A cooling cabinet's side wall is a 2 mm steel sheet that stands on a flat base rail and has no rim along its bottom edge. This part ties that edge to the rail at two places per wall. Measured inward from the wall's inner face, the rail has a tapped M5 hole at 16 mm, and a drip pan begins at 42 mm; the screw has a 9.5 mm head and is driven from above. The welded frame may put the hole 1 mm out of place. Allow for 150 N pulling the wall outward at each foot, about 16 mm above the rail, in a dry indoor hall. We need 800 a year.

An angle does this job: one leg lies on the rail under the screw, the other stands against the wall and is spot welded to it. I cut it from the same 2 mm steel as the wall, so the two weld evenly and are coated together. It is laser cut and folded once, with an inside radius of 2.

The pull bends the corner with 150 x 16 = 2,400 Nmm. Over a length of 100 mm the section modulus is 100 x 2² / 6 = 67 mm³, so the stress is 36 MPa. The lower leg is 26 mm, which leaves 10 beyond the hole's centre and stops 16 short of the pan. The upright leg is 30 mm, room enough for the welds. A 7 mm hole gives the M5 screw 1 mm of play all round, and its edge stays 8.5 clear of the bend.

CAD program (CadQuery, mm):

```python
"""Wall foot."""

import cadquery as cq

PANEL_HOLE = 7
WIDTH = 1320
SKIN = 2
WALL_SCREW_X = WIDTH / 2 - 18

# Sheet that is bent square, with an inner radius of SKIN
foot = (
    cq.Workplane("XZ")
    .moveTo(-26, 0)
    .lineTo(-2 * SKIN, 0)
    .tangentArcPoint((0, 2 * SKIN), relative=False)
    .lineTo(0, 30)
    .lineTo(-SKIN, 30)
    .lineTo(-SKIN, 2 * SKIN)
    .tangentArcPoint((-2 * SKIN, SKIN), relative=False)
    .lineTo(-26, SKIN)
    .close()
    .extrude(100 / 2, both=True)
)

# Screw hole
screw_hole = (
    cq.Workplane("XY")
    .center(WALL_SCREW_X + SKIN - WIDTH / 2, 0)
    .circle(PANEL_HOLE / 2)
    .extrude(SKIN)
)

result = foot.cut(screw_hole)
```
